Two folding blades have to be tied to a drone's motor. This is the lower of the two members that hold them; an upper one shares the blades' pull equally.

From the rotor's axis: the motor offers a flat boss 40 mm across, with a 9.94 mm centring spigot that stands 3.7 mm proud, and four M3 threads at x, y = ±11. The blades pivot on M6 bolts at y = ±41, with 20 mm washers lying on top of this part and lock nuts beneath. At the bolts the motor's top is about 10 mm below the boss face, and nuts and bolt ends need nearly all of that.

At the sizing speed of 4400 rpm each blade pulls outward with 2.1 kN and lifts 74 N. Motor torque peaks at 5 N m. It works in crop spray. Yearly need: 2400.

With the nuts using up the room below, the part has to stay flat, level with the boss. I cut it by laser from 4 mm 7075-T6 sheet, then tumble and anodise it. The centre hole is reamed to 10 mm, since it keeps the propeller true; the spigot ends 0.3 mm below the top face.

The middle is 34 mm wide to cover the four screws. At 5 N m each carries 80 N sideways. The ends are 22 mm rounds that support the 20 mm washers fully.

Between them the plate narrows to 14 mm. Half a blade's pull, 1.05 kN, over 56 mm² is 19 MPa. The lift adds 74 N × 17 mm = 1.3 N m over 37 mm³, or 34 MPa, and through its leverage on the blade up to 1 kN more pull, or 18 MPa. That is far below the alloy's strength, which leaves margin for fatigue from starts and gusts. Rounded corners keep the narrowing from starting a crack.

CAD program (OpenSCAD, mm):

```openscad
// Propeller hub.

$fn = 96;

PILOT_D = 10;
PROP_SCREWS = [for (x = [-11, 11], y = [-11, 11]) [x, y]];
BLADE_Y = 41;
CLAMP_T = 4;
CLAMP_R = 11;
eps = 0.01;

function mirrored(corners) =
    concat(corners, [for (i = [len(corners) - 1 : -1 : 0]) [-corners[i][0], corners[i][1]]]);

module round_outer(r) {
    offset(r = r) offset(delta = -r) children();
}

module round_inner(r) {
    offset(r = -r) offset(delta = r) children();
}

module waist() {
    round_outer(5)
        round_inner(6)
            polygon(mirrored([
                [7, -BLADE_Y], [7, -24], [17, -15],
                [17, 15], [7, 24], [7, BLADE_Y]
            ]));
}

module clamp_plate() {
    difference() {
        round_inner(5)
            union() {
                waist();
                for (y = [-BLADE_Y, BLADE_Y])
                    translate([0, y]) circle(r = CLAMP_R);
            }
        for (y = [-BLADE_Y, BLADE_Y])
            translate([0, y]) circle(r = 3.1);
    }
}

difference() {
    linear_extrude(height = CLAMP_T) clamp_plate();

    translate([0, 0, -eps])
        cylinder(d = PILOT_D, h = CLAMP_T + 2 * eps);

    for (p = PROP_SCREWS)
        translate([p[0], p[1], -eps])
            cylinder(r = 1.7, h = CLAMP_T + 2 * eps);
}
```
